- Closes the inner end of a detachable drone wing and holds what plugs into the centre section.
- Datum: y aft and z up from the chord plane. The leading edge is at y = 69, the trailing edge near y = 600; the skins' inner faces are supplied.
- A 24.9 mm carbon tube passes at (350, 3).
- The incidence pin sits at (142, 3). Its 16 mm collar has two flats 12 mm apart, above and below, and a 22 mm flange lies behind the rib. The pin must not turn, because a cross thread in it has to face up.
- A 6 mm spar, swept 15°, ends here at y = 199.5 with a 16 mm high tab centred on z = 0.
- A 10 × 22 mm electrical plug goes at (318, 8), and a 22 × 16 mm pressure sensor at (272, 10).
- At launch the wing swings aft with 115 N·m, which may pull the pin inboard with 550 N.
- 400 a year, for left and right alike.

One flat shape has to serve both wings, so the rib is laser-cut from 4 mm birch plywood and turned over for the other side.

The pin's hole copies its collar: 16.1 mm round with flats 12.1 mm apart. That clocks the cross thread upward without a jig. At launch the pin's flange bears on the doubler behind the rib. 550 N over about 205 mm² is 2.7 MPa, so the flange does not crush the wood and the pin's glue need not hold.

Bending sets the thickness at the pin. The skins hold the rib 26 mm below the pin and 40 mm above it, so the pull bends it with 550 × 26 × 40 / 66 = 8670 N·mm. On a strip 66 mm wide, less the 16 mm hole, a single 4 mm sheet would see 65 MPa: about what thin birch plywood breaks at along its face grain, and far more than it stands across it. So a doubler of the same 4 mm plywood is glued to the rib's back, from skin to skin and from y = 109 to 175, with the same pin hole and the face grain upright. At 8 mm thick the stress falls to 8670 × 6 / (50 × 8²) = 16 MPa.

The doubler is one flat shape too. It goes on the outboard face of either rib; the solid shows the right one. Two neighbours have to follow. The pin's designer is asked for a collar 4 mm longer, which moves the flange outboard and leaves the cross thread where it is in the wing. The designer of the wing's foam is asked to start the pockets behind the doubler 4 mm further outboard, or the flange would touch the mould's cores.

The tube's hole is 25.1 mm, a glued fit. The spar crosses at 15°, so its slot must be wider than the spar: 6 / cos 15° + 4 × tan 15° + 0.2 = 7.5 mm. Plug and sensor have openings with 0.1 mm on each side. The outline follows both skins from the nose and stops near y = 547, short of the thin trailing edge.

CAD program (FreeCAD, mm):

```python
"""Root rib, built lying flat: the solid's x is aft (y of the datum), its y is up (z of the datum), its z runs through the thickness."""

import math
import FreeCAD as App
import Part
from FreeCAD import Vector

SEAM = 320
SEAM_GAP = 1
KINK = 1415
ROOT = SEAM + SEAM_GAP
NOSE_Y, SWEEP, NOSE_BLEND = 23, 22.4, 420
WING_ROWS = [  # x, trailing edge, height, depth, length of the lower nose, end of the flat belly
    (0, 670, 60, 24, 62, 420), (160, 654, 58, 24, 56, 420), (320, 602, 52, 24, 46, 416),
    (450, 546, 43, 22, 56, 340), (600, 495, 30, 17, 72, 290), (700, 483, 24, 14.5, 74, 295),
    (800, 492, 20, 13, 72, 317), (900, 514, 18, 12, 70, 345), (1050, 554, 15.5, 11, 66, 390),
    (KINK, 652, 11, 9.5, 56, 515)]
UPPER_SHAPE = (2.6, 1.0, -3.6, 1.0)  # reflexed upper side, a polynomial in the chord fraction
SKIN = 1.0
BOND = 0.1
LINING = SKIN + BOND
THROUGH = (-100, 100)
WEB, HEAVY_WEB, SLOT_PLAY = 4, 6, 0.2
JOINER_AT = (350, 3)
JOINER_D = 24.9
TAB_Z = (-8, 8)
PIN_AT = (142, 3)
ROOT_PLUG_AT, ROOT_PLUG_SIZE = (318, 8), (10, 22)
HINGE_SWEEP = 15
SPAR_ROOT_Y = 200
AIRSPEED_AT, AIRSPEED_SIZE = (272, 10), (22, 16)  # in the root rib
PIN_COLLAR_D, PIN_FLATS = 16, 12
DOUBLER_Y, DOUBLER_FOOT = (109, 175), -22.7  # stiffens the rib at the pin; the foot leaves about 0.3 for glue on the lower skin


def steps(first, last, count):
    return [first + (last - first) * k / count for k in range(count + 1)]


def fair_curve(rows, column):
    """A cubic spline along the span through one column of the rows, level at its first row."""
    xs, vs = [r[0] for r in rows], [r[column] for r in rows]
    rates = [(b - a) / (q - p) for a, b, p, q in zip(vs, vs[1:], xs, xs[1:])]
    slopes = [0, *rates]
    for _ in range(30):
        for i in range(1, len(rates)):
            a, b = xs[i] - xs[i - 1], xs[i + 1] - xs[i]
            slopes[i] = (3 * (b * rates[i - 1] + a * rates[i]) - b * slopes[i - 1] - a * slopes[i + 1]) / (2 * (a + b))

    def value(x):
        x = max(abs(x), xs[0])
        k = min(sum(start <= x for start in xs), len(rates)) - 1
        h = xs[k + 1] - xs[k]
        t = (x - xs[k]) / h
        return (1 - t) ** 2 * ((1 + 2 * t) * vs[k] + t * h * slopes[k]) + t * t * ((3 - 2 * t) * vs[k + 1] + (t - 1) * h * slopes[k + 1])

    return value


trailing, crown, lower_nose, flat_end = (fair_curve(WING_ROWS, column) for column in (1, 2, 4, 5))
keel = fair_curve(WING_ROWS[2:], 3)


def leading(x):
    return NOSE_Y + math.tan(math.radians(SWEEP)) * (math.hypot(x, NOSE_BLEND) - NOSE_BLEND)


def aerofoil(x, t, side, inset=0):
    """y and z of the upper (1) or lower (-1) side at the chord fraction t squared, inset below the surface."""
    if inset:
        y, z = aerofoil(x, t, side)
        if t in (0, 1):
            return (y, z - side * inset) if t else (y + inset, z)
        (y0, z0), (y1, z1) = aerofoil(x, 0.999 * t, side), aerofoil(x, min(1.001 * t, 1), side)
        rate = side * inset / math.hypot(y1 - y0, z1 - z0)
        return y + rate * (z1 - z0), z - rate * (y1 - y0)
    u = t * t
    y = leading(x) + u * (trailing(x) - leading(x))
    if side > 0:
        return y, crown(x) * t * (1 - u) * sum(c * u ** k for k, c in enumerate(UPPER_SHAPE)) + SKIN * u
    nose = max(0, 1 - (y - leading(x)) / lower_nose(x))
    tail = max(0, (y - flat_end(x)) / (trailing(x) - flat_end(x)))
    return y, -keel(x) * math.sqrt(1 - nose ** 3) * (1 - tail ** 2 * (1.7 - 0.7 * tail)) - SKIN * tail ** 2


def height(x, y, side, inset=0):
    low, high = 0, 1
    for _ in range(20):
        t = (low + high) / 2
        found, z = aerofoil(x, t, side, inset)
        low, high = (t, high) if found < y else (low, t)
    return z


def fair_edge(points):
    curve = Part.BSplineCurve()
    curve.interpolate(Points=points, Parameters=[float(k) for k in range(len(points))])
    return curve.toShape()


def between(first, second):
    """The closed outline between two fair curves."""
    ends = [Part.LineSegment(first[k], second[k]).toShape() for k in (-1, 0)]
    return Part.Wire([fair_edge(first), ends[0], fair_edge(second), ends[1]])


def patch(xs, ys, r=0):
    """An upright block right through the rib, its upright edges rounded by r."""
    block = Part.makeBox(xs[1] - xs[0], ys[1] - ys[0], THROUGH[1] - THROUGH[0], Vector(xs[0], ys[0], THROUGH[0]))
    if r:
        block = block.makeFillet(r, [e for e in block.Edges if e.BoundBox.ZLength > 1])
    return block


def centred(width, length, r=0, at=(0, 0)):
    return patch((at[0] - width / 2, at[0] + width / 2), (at[1] - length / 2, at[1] + length / 2), r)


def disc(d, at=(0, 0)):
    return Part.makeCylinder(d / 2, THROUGH[1] - THROUGH[0], Vector(*at, THROUGH[0]))


def spar_y(x):
    return SPAR_ROOT_Y + (x - ROOT - WEB) * math.tan(math.radians(HINGE_SWEEP))


def double_d(d, flats):
    return disc(d).common(centred(flats, 2 * d))


def pad(face, z0, z1):
    return face.translated(Vector(0, 0, z0)).extrude(Vector(0, 0, z1 - z0))


def web_edge(x, thick, places, side, inset=LINING):
    """Points of an upright web's edge that keep both of its faces under the skin."""
    return [Vector(s, side * min(abs(height(x + w, s, side, inset)) for w in (0, thick)), 0) for s in places]


def rib_outline(x):
    nose = leading(x + WEB) + LINING
    tail = trailing(x + WEB) - 0.1 * (trailing(x) - nose)
    places = [nose + t * t for t in steps(math.sqrt(3), math.sqrt(tail - nose), 28)]
    return Part.Face(between(*(web_edge(x, WEB, places, side) for side in (-1, 1))))


def crossing(passing, cut):
    """Width of the slot in a web of thickness cut for one that passes at the spar's sweep."""
    sweep = math.radians(HINGE_SWEEP)
    return passing / math.cos(sweep) + cut * math.tan(sweep) + SLOT_PLAY


# glued to the outboard face, here the right rib's
doubler = pad(rib_outline(ROOT + WEB), WEB, 2 * WEB)
doubler = doubler.common(patch(DOUBLER_Y, (DOUBLER_FOOT, THROUGH[1])))

rib = pad(rib_outline(ROOT), 0, WEB)
rib = rib.fuse(doubler).removeSplitter()
rib = rib.cut(centred(crossing(HEAVY_WEB, WEB), TAB_Z[1] - TAB_Z[0] + SLOT_PLAY, at=(spar_y(ROOT + WEB / 2), 0)))
rib = rib.cut(disc(JOINER_D + SLOT_PLAY, JOINER_AT))
pin_hole = double_d(PIN_COLLAR_D + 0.1, PIN_FLATS + 0.1)
pin_hole.rotate(Vector(0, 0, 0), Vector(0, 0, 1), 90)
pin_hole.translate(Vector(*PIN_AT, 0))
rib = rib.cut(pin_hole)
rib = rib.cut(centred(*(size + SLOT_PLAY for size in AIRSPEED_SIZE), 3, AIRSPEED_AT))
rib = rib.cut(centred(*(size + SLOT_PLAY for size in ROOT_PLUG_SIZE), at=ROOT_PLUG_AT))

result = rib
Part.show(result)
```
